This is the lower side of an operator console's frame, 472 mm long between 36 mm corner blocks and 170 mm deep; the frame's other sides may share its section, and 60 consoles are built a year. Measured from the front face and mid-length, the corner blocks send M6 screws into each end at 40 and 130 mm, 22 mm out from the frame's inner edge, and a 3 mm panel stands 4 mm back and reaches 20 mm into this side. Below, a swivel joint centred at 85 mm carries the console's 30 kg, with M6 threads at ±34 along and ±26 in depth and a 36 mm cable bore; a shelf has M5 screws at ±60 and ±180, 23 mm back, and loose leads enter through a 20 mm bush 120 mm to the right, 85 back.

Panel groove and end screws run the same way, so one constant section can provide both. I saw the rim from an extruded 6063-T6 profile, which also makes the frame's other sides, and anodise it.

The section is 170 x 36 mm with a 4 mm outer web. Two ribs carry 5 mm ports along their length, 40 and 130 mm back. Tapped M6 at the ends, they take the corner screws without any inserts. The panel groove is 3.3 mm wide and 20 mm deep, so the panel slides in and needs no screws along this edge.

The rest is drilling. The joint bears on the web from below, with four 6.6 mm holes round a 36 mm cable opening, and the console's weight presses the web onto it. A 20 mm hole takes the lead bush. Four M5 threads in a 4 mm aluminium web would strip if the shelf were often removed, so I press clinch nuts into 6.4 mm holes.

CAD program (build123d, mm):

```python
"""Bottom rim. x = 0 is its mid-length and y = 0 the front face; z is the height above the floor, with the underside at 1000 and the frame's inner edge at 1036."""

from dataclasses import dataclass, replace
from build123d import *

RIGHT = (1, 0, 0)
BACK = (0, 1, 0)
UP = (0, 0, 1)
DOWN = (0, 0, -1)
SIDES = (1, -1)
CUT = Mode.SUBTRACT
CLEARANCE = {3: 3.4, 4: 4.5, 5: 5.5, 6: 6.6, 8: 9, 10: 11, 12: 13.5, 16: 17.5, 20: 22}
CLINCH = {4: (5.4, 7.9), 5: (6.4, 8.7)}  # shank and body of a self-clinching nut
SHEET = 2
CONSOLE_HALF, CONSOLE_Z, CONSOLE_DEPTH, RIM = 236, (1036, 1596), 170, 36
PORTS = (40, 130)
PORT_W = 22
PANEL_Y = (4, 7)
SHELF_T = 3
LEAD_PASS, LEAD_PASS_D = (120, CONSOLE_DEPTH / 2), 20  # for the pendant, keyboard and mouse


def seat(at, way, x=None):
    """A place whose z points along way."""
    return Plane(origin=at, x_dir=x, z_dir=way).location


def grid(x, y):
    return [(i * x, j * y) for i in SIDES for j in SIDES]


def outline(*corners):
    """A polygon; a third number at a corner rounds it."""
    with BuildSketch() as s:
        Polygon(*[c[:2] for c in corners], align=None)
        for u, v, radius in (c for c in corners if len(c) == 3):
            fillet(s.vertices().sort_by_distance((u, v, 0))[0], radius)
    return s.sketch


def discs(d, *centres):
    with BuildSketch() as s:
        with Locations(*(centres or [(0, 0)])):
            Circle(d / 2)
    return s.sketch


def pad(sketch, way, span, mode=Mode.ADD):
    """Extrudes a sketch in (y, z), (x, z) or (x, y) over a span of x, y or z."""
    low, high = sorted(span)
    plane = {RIGHT: Plane.YZ.offset(low), BACK: Plane.XZ.offset(-low), UP: Plane.XY.offset(low)}[way]
    extrude(plane * sketch, high - low, dir=way, mode=mode)


def holes(d, span, places, mode=CUT):
    """Round holes (or bosses) over a span of depths below each place."""
    with Locations(*[p * Pos(0, 0, -sum(span) / 2) for p in places]):
        Cylinder(d / 2, abs(span[1] - span[0]), mode=mode)


WASHER_T = 1.6


@dataclass(frozen=True)
class Screws:
    """Like screws: each seat lies under a head, and grip is what they clamp before their thread begins."""
    kind: str
    d: int
    length: int
    grip: float
    seats: tuple

    def at(self, *places):
        return replace(self, seats=tuple(p * s for p in places for s in self.seats))

    @property
    def reach(self):
        return self.length - WASHER_T * (self.kind == "Washer screw")


def screws(d, length, grip, way, points, kind="Screw"):
    return Screws(kind, d, length, grip, tuple(seat(p, way) for p in points))


def buttons(d, length, grip, way, points):
    return screws(d, length, grip, way, points, "Button screw")


def cleared(*patterns):
    for s in patterns:
        holes(CLEARANCE[s.d], (0, s.grip), s.seats)


def clinched(*patterns, wall=SHEET):
    for s in patterns:
        holes(CLINCH[s.d][0], (s.grip, s.grip + wall), s.seats)


CONSOLE_MID = sum(CONSOLE_Z) / 2
RIM_WEB = 4
CONSOLE_FLOOR = CONSOLE_Z[0] - RIM
CORNERS = [Pos(x, 0, z) * Rot(0, turn, 0) for x, z, turn in ((CONSOLE_HALF, CONSOLE_Z[1], 0), (CONSOLE_HALF, CONSOLE_Z[0], 90), (-CONSOLE_HALF, CONSOLE_Z[0], 180), (-CONSOLE_HALF, CONSOLE_Z[1], 270))]
RIMS = [Pos(x, 0, z) * Rot(0, turn, 0) for x, z, turn in ((0, CONSOLE_Z[1], 0), (0, CONSOLE_Z[0], 180), (CONSOLE_HALF, CONSOLE_MID, 90), (-CONSOLE_HALF, CONSOLE_MID, -90))]
CORNER_SCREWS = [screws(6, 20, 8, RIGHT, [(8, y, PORT_W) for y in PORTS]), screws(6, 20, 8, UP, [(PORT_W, y, 8) for y in PORTS])]
COUPLING_SCREWS = screws(6, 16, RIM_WEB, UP, [(x, CONSOLE_DEPTH / 2 + y, CONSOLE_FLOOR + RIM_WEB) for x, y in grid(34, 26)])
SHELF_SCREWS = buttons(5, 10, SHELF_T, DOWN, [(x, 23, CONSOLE_FLOOR - SHELF_T) for x in (-180, -60, 60, 180)])


def rim_section():
    d, web, (a, b) = CONSOLE_DEPTH, RIM - RIM_WEB, PANEL_Y
    ribs = [p for y in PORTS[::-1] for p in ((y + 6, web), (y + 6, PORT_W - 6), (y - 6, PORT_W - 6), (y - 6, web))]
    with BuildSketch() as s:
        add(outline((0, 0), (0, RIM - 12), (12, RIM), (d - 12, RIM), (d, RIM - 12), (d, 0), (d - 4, 0), (d - 4, web - 10), (d - 14, web), *ribs,
                    (14, web), (b + 3.5, web - 4), (b + 3.5, 10), (b + 0.3, 10), (b + 0.3, 20), (a, 20), (a, 0)))
        add(discs(5, *[(y, PORT_W) for y in PORTS]), mode=CUT)
    return s.sketch


def rim(place, length):
    extrude(place * (Plane.YZ.offset(-length / 2) * rim_section()), length, dir=Plane(place).x_dir)
    for pattern in CORNER_SCREWS:
        holes(6, (8, 22), pattern.at(*CORNERS).seats)


with BuildPart() as part:
    rim(RIMS[1], 2 * CONSOLE_HALF)
    pad(discs(36, (0, CONSOLE_DEPTH / 2)), UP, (CONSOLE_FLOOR, CONSOLE_Z[0]), CUT)
    pad(discs(LEAD_PASS_D, LEAD_PASS), UP, (CONSOLE_FLOOR, CONSOLE_Z[0]), CUT)
    cleared(COUPLING_SCREWS)
    clinched(SHELF_SCREWS, wall=RIM_WEB)

result = part.part
```
